- End fitting of an actuator's push rod in a wheelchair leg rest.
- It hangs on a 10 mm pin between two lugs, 26 mm apart. A bronze bush, 12 mm outside and 20 mm long, is pressed in for the pin.
- The rod is 18 mm in diameter, with an M14x1 thread 18 mm deep in its end. The rod's end face stands 13.5 mm from the pin's centre.
- A peelable shim of 0.5 mm lies between rod and fitting, so that the tight thread ends with the bush square to the lugs.
- Load: 4,000 N of push or pull.
- Outdoors, in splash water; 2,000 a year.

Everything but the pin's bore is round about the rod's axis, so I turn the eye from 6061-T6 bar and drill and ream one cross hole.

The body is 25 mm in diameter, which leaves 0.5 mm to each lug. Beside the 12 mm bore 203 mm² remain, and 4,000 N gives 20 MPa. Ahead of the bore there are 8 mm of metal, with a 3 mm chamfer round the tip.

The back face lies 13 mm from the pin; with the shim that makes the required 13.5 mm. Push passes through this face, so the thread carries only pull. The M14x1 stud is 16 mm long and stays clear of the bottom of the rod's thread. Its undercut of 12.4 mm is the weakest place in pull, at 33 MPa.

Anodising protects it against water.

The part in CadQuery (millimetres):

```python
"""Eye."""

import cadquery as cq

JOURNAL = 10
BUSH_WALL = 1
BUSH_SEAT = JOURNAL + 2 * BUSH_WALL
EYE_D, EYE_TIP, EYE_CHAMFER = 25, 14, 3
EYE_BACK = 13
EYE_STUD = 14
EYE_STUD_L = 16

EYE = [(EYE_D / 2 - EYE_CHAMFER, EYE_TIP), (EYE_D / 2, EYE_TIP - EYE_CHAMFER), (EYE_D / 2, -EYE_BACK), (EYE_STUD / 2 - 0.8, -EYE_BACK), (EYE_STUD / 2 - 0.8, -EYE_BACK - 2),
       (EYE_STUD / 2, -EYE_BACK - 2), (EYE_STUD / 2, -EYE_BACK - EYE_STUD_L + 0.8), (EYE_STUD / 2 - 0.8, -EYE_BACK - EYE_STUD_L)]

eye = (
    cq.Workplane("XZ")
    .polyline([(0, EYE[0][1]), *EYE, (0, EYE[-1][1])])
    .close()
    .revolve(360, (0, 0, 0), (0, 1, 0))
    .cut(cq.Workplane("XZ").circle(BUSH_SEAT / 2).extrude(EYE_D, both=True))
)

result = eye
```
